Two 6204 bearings carry each 20 mm wheel axle of a robot, their outer rings seated against the two sides of a housing rib 13 mm wide. A locknut clamps the inner rings toward each other with about 10 kN, and this part keeps them apart, so it decides whether the bearings run with play or under preload. It turns with the axle inside a sealed bore of 41 mm; the inner rings' faces are 28.6 mm across, and 800 pieces are needed a year.

Length is what matters. At 13 mm it equals the rib, so the clamped inner rings sit as far apart as the outer ones. A shorter sleeve would load the balls against each other, and a longer one would leave the wheel loose.

A plain turned sleeve does it. The bore is 20.2 mm, so it slides over the axle without steering it. The outside is 25 mm, which keeps it on the inner rings' faces and 8 mm clear of the housing. That leaves 170 mm² of metal, and 10 kN makes 59 MPa, well within 303 stainless. This steel also cuts freely and won't rust if water ever passes the seal.

The part in FreeCAD (millimetres):

```python
"""Axle spacer."""

import FreeCAD as App
import Part
from FreeCAD import Vector


def box_outline(x0, x1, y0, y1):
    return [(x0, y0), (x1, y0), (x1, y1), (x0, y1)]


def turned(profile):
    points = [Vector(r, 0, z) for r, z in profile]
    face = Part.Face(Part.makePolygon(points + points[:1]))
    return face.revolve(Vector(0, 0, 0), Vector(0, 0, 1), 360)


AXLE_SPACER = box_outline(10.1, 12.5, 9, 22)
profile = AXLE_SPACER

result = turned(profile)
Part.show(result)
```
